- A folding drone arm is locked by a hand lever that lies along the arm's tube. This part stops the shut lever, keeps it from opening by itself and holds the sensor that proves it shut.
- Datum: tube axis. u points out to the lever, v runs across it; mm.
- Tube: 45 outside, plain and smooth. No screw may pierce it here, but it has a 6.1 mm hole along u for the sensor, whose back end reaches inside.
- Lever: 17 wide, centred on v = 0, about 10 deep. Its near face must stop at u = 27.6. It comes down along u.
- Sensor: 6 diameter, 8 long, facing a magnet in the lever at v = 0, with its face at u = 27.
- A gloved thumb must free the lever.
- Vibration, drift of farm chemicals, 0 to 40 °C.
- 4,000 a year.

Since screws are ruled out, the part is a closed ring bonded round the tube. Its bore has 0.1 mm of glue gap all round at mid-length, which the draft widens to 0.16 mm at the ends, and the ring is 3 mm thick and 12 mm long.

A hook that springs must be tough, so I mould it in one piece with the ring in PA6-GF30. The hook is 1.8 mm thick and springs over about 22 mm, and its lip reaches 1.8 mm over the lever's edge. Deflecting it that far strains its root by 3 × 1.8 × 1.8 / (2 × 22²) = 1.0%, which this nylon bears repeatedly at a rounded root. A sharp inside corner between hook and ring would about double the strain there, and the hook might crack in use, so that corner has a 0.5 mm radius. The lip's outer end slopes, so the closing lever pushes it aside, and a tab beyond it takes the thumb.

Two small pads stop the lever at 27.6 mm. The sensor sits between them, 0.6 mm lower, so the lever never strikes it. Its 6.1 mm hole is drilled afterwards, which leaves a plain two-part tool that opens along the tube, with 0.6° of draft.

CAD program (build123d, mm):

```python
"""Latch keeper. Z runs along the tube; X points to the root of the sprung hook.
Seen from +Z, the brief's u lies 45° clockwise from X, and its v 45° anticlockwise."""

import math
from build123d import *

X = Vector(1, 0, 0)
Z = Vector(0, 0, 1)
BOTH = (-1, 1)
DRAFT = 1
KEEPER_W = 12
KEEPER_WALL = 3
KEEPER_STOP = 27.6
KEEPER_TURN = 45
HOOK = [(20.9, 14.5), (19, 17.6, 0.5), (39.5, 9.2), (39.5, 6.7), (40.4, 6.7), (45.5, 10.2), (50, 14.5), (48.7, 15.8), (44.6, 12), (40, 11), (9.3, 23.5)]  # the radius keeps the stretched corner at the ring from cracking
SENSOR_D = 6
SENSOR_L = 8
SENSOR_FACE = 27
TUBE_D = 45


def peg(at, along, d, length, draft=0):
    """A cylinder from a point along a direction; with draft it narrows as it goes."""
    plane = Plane(Vector(at), z_dir=along)
    if draft:
        return Solid.make_cone(d / 2, d / 2 - length * math.tan(math.radians(draft)), length, plane)
    return Solid.make_cylinder(d / 2, length, plane)


def cut(*solids):
    add(list(solids), mode=Mode.SUBTRACT)


def drill(holes):
    """Holes given as (mouth, direction, diameter, depth[, "tap"])."""
    cut(*[peg(*hole[:4]) for hole in holes])


def rounded_path(corners, closed=True):
    """Lines and arcs through corners (point, radius), as (start, end) and (start, middle, end)."""
    turns = []
    for k, (point, radius) in enumerate(corners):
        if not radius:
            turns.append((point,))
            continue
        a, b = [(corners[(k + s) % len(corners)][0] - point).normalized() for s in BOTH]
        half = math.radians(a.get_angle(b)) / 2
        reach = radius / math.tan(half)
        turns.append((point + a * reach, point + (a + b).normalized() * (radius / math.sin(half) - radius), point + b * reach))
    path = []
    for turn, following in zip(turns, turns[1:] + turns[:closed]):
        path += [turn] * (len(turn) == 3) + [(turn[-1], following[0])]
    return path


def wire_of(path):
    return Wire([Edge.make_line(*p) if len(p) == 2 else Edge.make_three_point_arc(*p) for p in path])


def outline(corners, plane=Plane.XY):
    """A sketch face through corners (x, y[, radius])."""
    if sum(a[0] * b[1] - a[1] * b[0] for a, b in zip(corners, corners[1:] + corners[:1])) < 0:
        corners = corners[::-1]
    return Face(wire_of(rounded_path([(plane.from_local_coords((c[0], c[1], 0)), c[2] if len(c) > 2 else 0) for c in corners])))


def oblong(x, y, length, width, radius=0):
    return [(x + a * length / 2, y + b * width / 2, radius) for a, b in ((-1, -1), (1, -1), (1, 1), (-1, 1))]


def drafted(corners, start, end, draft=DRAFT, plane=Plane.XY):
    """An outline raised from one height to another, narrowing by the draft."""
    face = outline(corners, plane.offset(start))
    if end < start:
        face = outline([(c[0], -c[1], *c[2:]) for c in corners], Plane(plane.offset(start).origin, plane.x_dir, -plane.z_dir))
    return Solid.extrude_taper(face, plane.z_dir * (end - start), draft)


def spot(place, *point):
    return (place * Pos(*point)).position


def way(place, direction):
    return spot(place, *direction) - place.position


def two_sided(corners, width, draft=0.5, plane=Plane.XY):
    """An outline raised to both sides of its parting plane."""
    add([drafted(corners, 0, s * width / 2, draft, plane) for s in BOTH])


KEEPER_FACE = Rot(0, 0, -KEEPER_TURN)
SENSOR_HOLE = (spot(KEEPER_FACE, SENSOR_FACE, 0, 0), way(KEEPER_FACE, -X), SENSOR_D + 0.1, SENSOR_L)
drilled = True

bore, face = TUBE_D / 2 + 0.1, Plane(KEEPER_FACE)
with BuildPart() as keeper:
    add([peg((0, 0, 0), Z * s, 2 * (bore + KEEPER_WALL), KEEPER_W / 2, 0.6) for s in BOTH])
    two_sided(HOOK, KEEPER_W, 0.6, face)
    for s in BOTH:
        two_sided(oblong(KEEPER_STOP - 2, s * 6, 4, 2.4), KEEPER_W, 0.6, face)
    cut(*[peg((0, 0, 0), Z * s, 2 * bore, KEEPER_W / 2, -0.6) for s in BOTH])
    if drilled:
        drill([SENSOR_HOLE])

result = keeper.part
```
